A two-finger gripper opens and shuts by two racks that one gear drives from between them. Please design that gear, 40 a year.

Datum: the motor shaft's axis. The racks are steel with module 1 teeth at 20°, and their pitch lines lie 9 mm to either side. Each rack moves 25 mm. The fingers should have little play, about 0.1 mm at the teeth.

The shaft is 5.96 in diameter, with a flat 2.48 from the axis. The gear works in a channel 10.1 mm deep, between a fixed web and a cover, and must touch neither. The shaft ends inside the channel, so there is no room for a nut.

The motor gives 2.4 N m steadily and 3.3 N m at its peak, in both directions, at less than one and a half turns a second.

Pitch lines at 9 mm and module 1 give 18 teeth. That is just above the 17 at which a 20° gear starts to be undercut, so standard teeth keep their full root.

The gear is hobbed from C45 steel and blackened. It needs no hardening. The racks share the load while both fingers press, but when one finger meets something first, its rack takes all of it: 3.3 / 0.009 = 367 N at the peak. With a face of 8 mm and a form factor of about 0.31, the tooth root then sees 367 / (8 × 0.31) = 148 MPa, about half of the 300 MPa at which unhardened C45 yields. At this speed wear is slow as well.

The 8 mm face leaves about 1 mm to the web and to the cover. The teeth are thinned by 0.1 mm for the play that is wanted.

The bore is broached to a D, 6 mm across with its flat 2.5 mm from the axis. The flat carries the torque. Adhesive fills the remaining 0.04 mm and holds the gear in place, since a nut or a set screw has no room.

The model, in CadQuery:

```python
"""Pinion."""

import math
import cadquery as cq

SHAFT, FLAT = 6, 2.5
MODULE, PINION_TEETH, BACKLASH = 1, 18, 0.1
RACK_SIDE = 10


def polar(r, angle):
    return r * math.cos(math.radians(angle)), r * math.sin(math.radians(angle))


PITCH_R = MODULE * PINION_TEETH / 2


def flatted(d, flat, length):
    y = math.sqrt((d / 2) ** 2 - flat**2)
    return (
        cq.Workplane("XY")
        .moveTo(flat, y)
        .threePointArc((-d / 2, 0), (flat, -y))
        .close()
        .extrude(length)
    )


base, root, tip = PITCH_R * math.cos(math.radians(20)), PITCH_R - 1.25 * MODULE, PITCH_R + MODULE


def involute(a):
    return math.tan(a) - a


def half_tooth(r):
    return math.degrees(
        (math.pi * MODULE / 2 - BACKLASH) / (2 * PITCH_R)
        + involute(math.radians(20))
        - involute(math.acos(min(base / r, 1)))
    )


left, right = (
    [polar(r, side * half_tooth(r)) for r in (root - 0.5, base, PITCH_R + 0.2, tip)]
    for side in (1, -1)
)
tooth = (
    cq.Workplane("XY")
    .moveTo(*right[0])
    .lineTo(*right[1])
    .threePointArc(right[2], right[3])
    .lineTo(*left[3])
    .threePointArc(left[2], left[1])
    .lineTo(*left[0])
    .close()
    .extrude(RACK_SIDE - 2)
)

pinion = cq.Workplane("XY").circle(root).extrude(RACK_SIDE - 2)
for i in range(PINION_TEETH):
    pinion = pinion.union(tooth.rotate((0, 0, 0), (0, 0, 1), i * 360 / PINION_TEETH))
pinion = pinion.cut(flatted(SHAFT, FLAT, RACK_SIDE))

result = pinion
```
